This part joins a pneumatic cylinder's rear cap to a forked bracket, so the cylinder can swing. Heights are from the cap face, on the cap's centreline.

- Cap: 47 mm square; spigot 30 mm (d11), 4 high; four M6 threads on a 32.5 square.
- Screws: socket heads with a 9.38 bearing face, on 11 mm washers.
- Pin axis: height 20, parallel to a cap side.
- Bearings: two bought bushes, 12 outside, 12 long, pressed in from opposite ends, in line, 0.5 below the surface. They need an H7 seat.
- Fork: 26 gap; ears with 11 mm nose radius about the pin; slot floor 12 beyond the pin. Side play 0.2 to 0.6 in total.
- Load at the pin: 800 N towards the cap, 690 N away, with a factor of 3 on yield.
- Indoors, -20 to +80 °C.
- At most 53 g.
- 20,000 a year, at low unit cost; tooling is acceptable.

The mass limit points to aluminium, and 20,000 a year pays for a die, so the body is die cast in A380 with base and lug in one.

The fork's nose comes down to height 9, so the base is 8 thick. A recess 4.5 deep clears the spigot and leaves a 3.5 web. Bosses of 12 mm give each screw head a full seat and make the base 44.5 square.

The crown radius of 10 clears the slot floor by 2 and leaves 4 mm of wall on each side of the bush seat. In pull these walls see 690 / (2 × 4 × 25.5) = 3.4 N/mm².

The lug ends are cast 26.4 wide at the pin, then faced to 25.6 ± 0.1 when the seat is reamed. The play is then 26 - 25.7 = 0.3 to 26 - 25.5 = 0.5. Ends cast 25.6 wide at the pin and left unfaced can't hold it. With 0.5 degrees of draft they would run from 25.79 to 25.44 wide, nominally inside the 25.4 to 25.8 that the play allows; 1 degree would not fit. But this would leave only 0.01 at the root for the casting to vary, and a die casting varies by at least ±0.1 on such a width: the play could drop to 26 - 25.89 = 0.11, short of the 0.2 needed. The facing stops at height 8.5, so the step that it leaves is 0.5 below the fork's nose.

Two pockets from the recess core the heavy root to walls of about 3.5. Face, recess and screw holes are machined together. The lug ends are then faced, and the 12 mm seat is reamed right through, which lines up both bushes.

The model, in FreeCAD:

```python
"""Body."""

import FreeCAD as App
import Part
from FreeCAD import Vector
from math import asin, cos, degrees, radians, sin, sqrt, tan

SCREW_PITCH = 32.5  # ISO 15552 size 32
SCREW_HOLE = 7  # M6 clearance, ISO 273 coarse
HEAD_SINK = 7.4  # cast countersink, kept small to leave the M6 head its seat
SEAT_SINK = 9  # countersink on the cylinder's side
BOSS_D = 12  # its flat top takes the whole bearing face of an ISO 4762 M6 head
BASE_W = SCREW_PITCH + BOSS_D
BASE_T = 8
BASE_DRAFT = 1.5
PANEL_T = 5  # floor of the side panels
PANEL_INSET = 0.1  # their edge lies behind the bosses
DECK_W = 33  # between the panels; leaves a wall of 1.5 to the recess
DECK_CORNER_R = 1
EDGE_R = 1
PANEL_ROOT_R = 0.8
RECESS_BORE = 30  # H11, for the ISO 15552 size 32 spigot
RECESS_DEPTH = 4.5
RECESS_CHAMFER = 0.3
PIN_HEIGHT = 20  # this CETOP pattern; it does not replace an ISO 15552 eye, whose pin stands at 22
LUG_W = 25.6  # faced, within 0.1; ISO 15552 size 32 eye: 26 less 0.2 to 0.6
LUG_CAST_W = 26.4  # at the pin, before facing
LUG_FACE_Z = 8.5  # the facing stops here, below the nose of an R11 fork
END_DRAFT = 0.5  # leaves 0.3 to 0.5 to face off each end
LUG_DRAFT = 1
CROWN_R = 10
HEIGHT = PIN_HEIGHT + CROWN_R
LUG_EDGE_R = 1
ROOT_R = 1  # ends below the nose of an R11 fork
LUG_FOOT = CROWN_R / cos(radians(LUG_DRAFT)) + (PIN_HEIGHT - BASE_T) * tan(radians(LUG_DRAFT))
LUG_ROOT_W = LUG_CAST_W + 2 * (PIN_HEIGHT - BASE_T) * tan(radians(END_DRAFT))
POCKET_W, POCKET_L, POCKET_R = 6.5, 20, 2.5
POCKET_PITCH = 8.5
POCKET_TOP = 11.5
CORE_DRAFT = 4
MARK_D, MARK_DEPTH = 4, 0.2
MARK_PITCH = (19.5, 35.5)  # four
CROWN_MARK_D, CROWN_MARK_DEPTH = 6, 0.6
BUSH_SEAT = 12  # reamed H7; the bush is sold about 0.05 oversize
SEAT_LEAD = 1
LEAD_ANGLE = 20


def drafted(arcs, height, taper):
    """A solid that leans inwards from a smooth outline on XY.

    The outline runs counterclockwise through arcs (x, y, radius, start, sweep), with lines
    between those that do not touch. A hollow arc has a negative sweep.
    """
    rings = []
    for z in (0, height):
        inset = z * tan(radians(taper))
        ring = []
        for x, y, radius, start, sweep in arcs:
            r = radius - inset if sweep > 0 else radius + inset
            angles = [radians(start + part * sweep) for part in (0, 0.5, 1)]
            ring.append([Vector(x + r * cos(a), y + r * sin(a), z) for a in angles])
        rings.append(ring)
    foot, top = rings

    faces = []
    for i, (x, y, radius, start, sweep) in enumerate(arcs):
        slope = Part.LineSegment(foot[i][0], top[i][0]).toShape()
        faces.append(slope.revolve(Vector(x, y, 0), Vector(0, 0, sweep), abs(sweep)))
        ahead = (i + 1) % len(arcs)
        if (foot[ahead][0] - foot[i][2]).Length > 1e-6:
            corners = [foot[i][2], foot[ahead][0], top[ahead][0], top[i][2]]
            faces.append(Part.Face(Part.makePolygon(corners + corners[:1])))
    for ring in rings:
        edges = []
        for arc, ahead in zip(ring, ring[1:] + ring[:1]):
            edges.append(Part.Arc(*arc).toShape())
            if (ahead[0] - arc[2]).Length > 1e-6:
                edges.append(Part.LineSegment(arc[2], ahead[0]).toShape())
        faces.append(Part.Face(Part.Wire(edges)))

    skin = Part.makeCompound(faces)
    skin.sewShape()
    return Part.makeSolid(skin.Shells[0])


def grid(x_pitch, y_pitch):
    """The four corners of a rectangle about the origin."""
    return [(x * x_pitch / 2, y * y_pitch / 2) for x in (-1, 1) for y in (-1, 1)]


def body_casting():
    """The cast outside of the body, without its cores and the stock on the seating face."""
    # Plate that floors the side panels
    foot = BASE_W / 2 - PANEL_INSET
    top = foot - PANEL_T * tan(radians(BASE_DRAFT))
    y = -SCREW_PITCH / 2
    section = Part.makePolygon([
        Vector(-foot, y, 0),
        Vector(foot, y, 0),
        Vector(top, y, PANEL_T),
        Vector(-top, y, PANEL_T),
        Vector(-foot, y, 0),
    ])
    panel = Part.Face(section).extrude(Vector(0, SCREW_PITCH, 0))
    panel = panel.makeFillet(EDGE_R, [
        e for e in panel.Edges
        if e.CenterOfMass.z > PANEL_T - 0.01 and abs(e.CenterOfMass.x) > 1
    ])

    # Deck, and two rails that end in the corner bosses
    boss = SCREW_PITCH / 2
    corner_x = DECK_W / 2 + DECK_CORNER_R
    reach = BOSS_D / 2 + DECK_CORNER_R
    corner_y = boss - sqrt(reach ** 2 - (corner_x - boss) ** 2)
    lean = degrees(asin((corner_x - boss) / reach))
    rail = [
        (corner_x, corner_y, DECK_CORNER_R, 180, lean - 90),
        (boss, boss, BOSS_D / 2, lean - 90, 180 - lean),
        (-boss, boss, BOSS_D / 2, 90, 180 - lean),
        (-corner_x, corner_y, DECK_CORNER_R, 90 - lean, lean - 90),
    ]
    opposite = [(-x, -y, r, start + 180, sweep) for x, y, r, start, sweep in rail]
    deck = drafted(rail + opposite, BASE_T, BASE_DRAFT)
    casting = panel.fuse(deck).removeSplitter()

    # where the panels meet the deck and the bosses
    panel_root = []
    for e in casting.Edges:
        c = e.CenterOfMass
        if 0.1 < c.z < PANEL_T + 0.1 and abs(c.y) < SCREW_PITCH / 2:
            if abs(c.x) < DECK_W / 2 or abs(c.y) > 1:  # not the panels' outer edges
                panel_root.append(e)
    casting = casting.makeFillet(PANEL_ROOT_R, panel_root)
    casting = casting.makeFillet(
        EDGE_R, [e for e in casting.Edges if e.CenterOfMass.z > BASE_T - 0.01]
    )

    # Lug
    y = -LUG_W
    crown_x = CROWN_R * cos(radians(LUG_DRAFT))
    crown_z = PIN_HEIGHT + CROWN_R * sin(radians(LUG_DRAFT))
    right, left = Vector(crown_x, y, crown_z), Vector(-crown_x, y, crown_z)
    crown = Part.Arc(right, Vector(0, y, HEIGHT), left).toShape()
    sides = Part.makePolygon([left, Vector(-LUG_FOOT, y, BASE_T), Vector(LUG_FOOT, y, BASE_T), right])
    lug = Part.Face(Part.Wire([crown] + sides.Edges)).extrude(Vector(0, 2 * LUG_W, 0))

    # its drafted ends, LUG_CAST_W apart at the pin
    x = -2 * CROWN_R
    root_y = LUG_ROOT_W / 2
    top_y, top_z = LUG_CAST_W - root_y, 2 * PIN_HEIGHT - BASE_T
    ends = Part.makePolygon([
        Vector(x, -root_y, BASE_T),
        Vector(x, root_y, BASE_T),
        Vector(x, top_y, top_z),
        Vector(x, -top_y, top_z),
        Vector(x, -root_y, BASE_T),
    ])
    lug = lug.common(Part.Face(ends).extrude(Vector(4 * CROWN_R, 0, 0)))
    lug = lug.makeFillet(LUG_EDGE_R, [
        e for e in lug.Edges
        if abs(e.CenterOfMass.y) > 1 and e.CenterOfMass.z > BASE_T + 0.1
    ])

    casting = casting.fuse(lug).removeSplitter()
    casting = casting.makeFillet(ROOT_R, [
        e for e in casting.Edges
        if abs(e.CenterOfMass.z - BASE_T) < 0.01
        and abs(e.CenterOfMass.x) < LUG_FOOT + 0.1
        and abs(e.CenterOfMass.y) < LUG_ROOT_W / 2 + 0.1
    ])

    # Ejector marks
    for x, y in grid(*MARK_PITCH):
        casting = casting.cut(
            Part.makeCylinder(MARK_D / 2, MARK_DEPTH, Vector(x, y, BASE_T - MARK_DEPTH))
        )
    return casting.cut(
        Part.makeCylinder(
            CROWN_MARK_D / 2, 2 * CROWN_MARK_DEPTH, Vector(0, 0, HEIGHT - CROWN_MARK_DEPTH)
        )
    )


def coring():
    """Two pockets that hollow the lug's root from the recess."""
    x, y = POCKET_W / 2 - POCKET_R, POCKET_L / 2 - POCKET_R
    corners = [
        (x, y, POCKET_R, 0, 90),
        (-x, y, POCKET_R, 90, 90),
        (-x, -y, POCKET_R, 180, 90),
        (x, -y, POCKET_R, 270, 90),
    ]
    pocket = drafted(corners, POCKET_TOP, CORE_DRAFT)
    pocket = pocket.makeFillet(
        EDGE_R, [e for e in pocket.Edges if e.CenterOfMass.z > POCKET_TOP - 0.01]
    )
    return [pocket.translated(Vector(side * POCKET_PITCH / 2, 0, 0)) for side in (-1, 1)]


body = body_casting()
for pocket in coring():
    body = body.cut(pocket)

# Spigot recess
body = body.cut(Part.makeCylinder(RECESS_BORE / 2, RECESS_DEPTH))
body = body.cut(Part.makeCone(RECESS_BORE / 2 + RECESS_CHAMFER, RECESS_BORE / 2, RECESS_CHAMFER))

# Screw holes, countersunk on both sides
for x, y in grid(SCREW_PITCH, SCREW_PITCH):
    body = body.cut(Part.makeCylinder(SCREW_HOLE / 2, BASE_T, Vector(x, y, 0)))
    for z, inwards, sink in (BASE_T, -1, HEAD_SINK), (0, 1, SEAT_SINK):
        body = body.cut(
            Part.makeCone(sink / 2, 0, sink / 2, Vector(x, y, z), Vector(0, 0, inwards))
        )

# Lug ends, faced to width
for y in (-1.5 * LUG_W, 0.5 * LUG_W):
    body = body.cut(
        Part.makeBox(4 * CROWN_R, LUG_W, HEIGHT, Vector(-2 * CROWN_R, y, LUG_FACE_Z))
    )

# Bush seat, with a cast lead-in at each mouth
body = body.cut(
    Part.makeCylinder(BUSH_SEAT / 2, 2 * LUG_W, Vector(0, -LUG_W, PIN_HEIGHT), Vector(0, 1, 0))
)
for side in (-1, 1):
    body = body.cut(
        Part.makeCone(
            BUSH_SEAT / 2,
            BUSH_SEAT / 2 + 2 * SEAT_LEAD * tan(radians(LEAD_ANGLE)),
            2 * SEAT_LEAD,
            Vector(0, side * (LUG_W / 2 - SEAT_LEAD), PIN_HEIGHT),
            Vector(0, side, 0),
        )
    )

result = body
Part.show(result)
```
